This is the graduated ring of a comparator's dial, 2,000 a year. One pointer turn is 2 mm, to be read to 0.01 mm. The ring turns with the bezel when the user sets zero.

Radii are from the dial's centre. The bezel has a 49 mm seat, with a ledge of 47 mm bore in front of it. A 3 mm drilled keyway, centred at 23.9 mm radius, breaks into the seat at twelve o'clock. A bowed spring pushes the ring forward on the ledge. Behind it, two screw heads, 2.5 mm across at 18.6 mm radius, end 0.7 mm behind the ledge. They should be hidden. A small counter scale that reaches 16.1 mm radius must stay visible. The pointer's tip is at 22.6 mm. The dial is read in poor workshop light, behind a crystal.

Two millimetres at 0.01 mm make 200 divisions. The ticks start at 23 mm radius, just inside the ledge, where they are 0.72 mm apart. Each is 0.25 mm wide and 1.8 mm long; every fifth is 2.3 mm and every tenth 2.8 mm, so the eye can count. The pointer's tip overlaps them all.

The twenty long ticks are alike, so without figures the user couldn't tell which one is zero. Figures 2 mm high therefore stand at 18.5 mm radius, 0.7 mm inside the long ticks and 0.6 mm outside the bore: 0 at the tab, then clockwise 10, 20 and so on to 190, in hundredths of a millimetre. They are built of straight strokes, 0.25 mm wide like the ticks. The widest figures are 3.9 mm across, which leaves 1.6 mm between neighbours at their feet.

The ring is 48.8 mm outside, with 0.2 mm of play in the seat. A round tab of 2.8 mm drops into the keyway and makes the ring follow the bezel. The 33.8 mm bore covers the screw heads, whose inner edge is at 17.35 mm, and leaves the counter scale open.

At 0.5 mm thick it stays 0.2 mm off the screws. It is laser-cut from aluminium sheet bought painted light. The ticks and figures are engraved 0.3 mm deep and filled black, so they stand out from the light paint in poor light.

The model, in FreeCAD:

```python
"""Scale ring."""

import FreeCAD as App
import Part
from FreeCAD import Vector

DIAL_T = 0.5
SCALE_SEAT = 49
KEY_R = 23.9
KEY_D = 3
CUT_PLAY = 0.2
SCALE_BORE, DIVISIONS, TICK_R, TICK_W, TICK_DEPTH = 33.8, 200, 23, 0.25, 0.3
TICK_L, TICK_STEP = 1.8, 0.5                            # every fifth and tenth tick is longer
FIGURE_R, FIGURE_H, FIGURE_W, FIGURE_STEP = 18.5, 2, 1.2, 1.6       # height and width of a digit, and the step to the next
DISC_D = SCALE_SEAT - CUT_PLAY
TICKS = [(i * 360 / DIVISIONS, TICK_L + TICK_STEP * ((i % 5 == 0) + (i % 10 == 0))) for i in range(DIVISIONS)]
FLAT, TALL, SHORT = (TICK_W, FIGURE_W), (FIGURE_H, TICK_W), ((FIGURE_H + TICK_W) / 2, TICK_W)       # height and width of strokes
RISE, SIDE = (FIGURE_H - TICK_W) / 2, (FIGURE_W - TICK_W) / 2
STROKES = {                                             # size, and place above and to the right of the digit's middle
    "top": (FLAT, RISE, 0), "middle": (FLAT, 0, 0), "bottom": (FLAT, -RISE, 0),
    "left": (TALL, 0, -SIDE), "stem": (TALL, 0, 0), "right": (TALL, 0, SIDE),
    "upper_left": (SHORT, RISE / 2, -SIDE), "upper_right": (SHORT, RISE / 2, SIDE),
    "lower_left": (SHORT, -RISE / 2, -SIDE), "lower_right": (SHORT, -RISE / 2, SIDE),
}
DIGITS = [                                              # 0 to 9
    "top left right bottom",
    "stem",
    "top upper_right middle lower_left bottom",
    "top middle right bottom",
    "upper_left middle right",
    "top upper_left middle lower_right bottom",
    "top left middle lower_right bottom",
    "top right",
    "top left middle right bottom",
    "top upper_left middle right bottom",
]
Z = Vector(0, 0, 1)


def place(angle, x, y):
    """Place at x, y, turned about the ring's axis."""
    turn = App.Placement(Vector(0, 0, 0), App.Rotation(Z, angle))
    return turn * App.Placement(Vector(x, y, 0), App.Rotation())


def ticks(radius, marks, length):
    """Places of the strokes of one length that run inward from a circle; a mark is (angle, length)."""
    return [place(a, radius - length / 2, 0) for a, n in marks if n == length]


def figures(size):
    """Places of the figures' strokes of one size; the figures run clockwise from the tab, with their heads outward."""
    places = []
    for i in range(0, DIVISIONS, 10):
        for j, digit in enumerate(str(i)):
            across = (j - (len(str(i)) - 1) / 2) * FIGURE_STEP
            for name in DIGITS[int(digit)].split():
                stroke, up, right = STROKES[name]
                if stroke == size:
                    places.append(place(90 - i * 360 / DIVISIONS, FIGURE_R + up, -across - right))
    return places


def engrave(shape, size, places):
    """Cut strokes of one size into the top of the shape."""
    height, width = size
    strokes = []
    for p in places:
        box = Part.makeBox(height, width, TICK_DEPTH, Vector(-height / 2, -width / 2, DIAL_T - TICK_DEPTH))
        box.Placement = p
        strokes.append(box)
    return shape.cut(Part.makeCompound(strokes))


disc = Part.makeCylinder(DISC_D / 2, DIAL_T).rotated(Vector(0, 0, 0), Z, 90)       # the seam lies inside the key
scale_ring = disc.cut(Part.makeCylinder(SCALE_BORE / 2, DIAL_T))
key = Part.makeCylinder(KEY_D / 2 - 0.1, DIAL_T, Vector(0, KEY_R, 0))
scale_ring = scale_ring.fuse(key).removeSplitter()  # keys into the bezel

for length in sorted({length for _, length in TICKS}):
    scale_ring = engrave(scale_ring, (length, TICK_W), ticks(TICK_R, TICKS, length))

for size in (FLAT, SHORT, TALL):                    # strokes of one size never overlap
    scale_ring = engrave(scale_ring, size, figures(size))

result = scale_ring.removeSplitter()
Part.show(result)
```
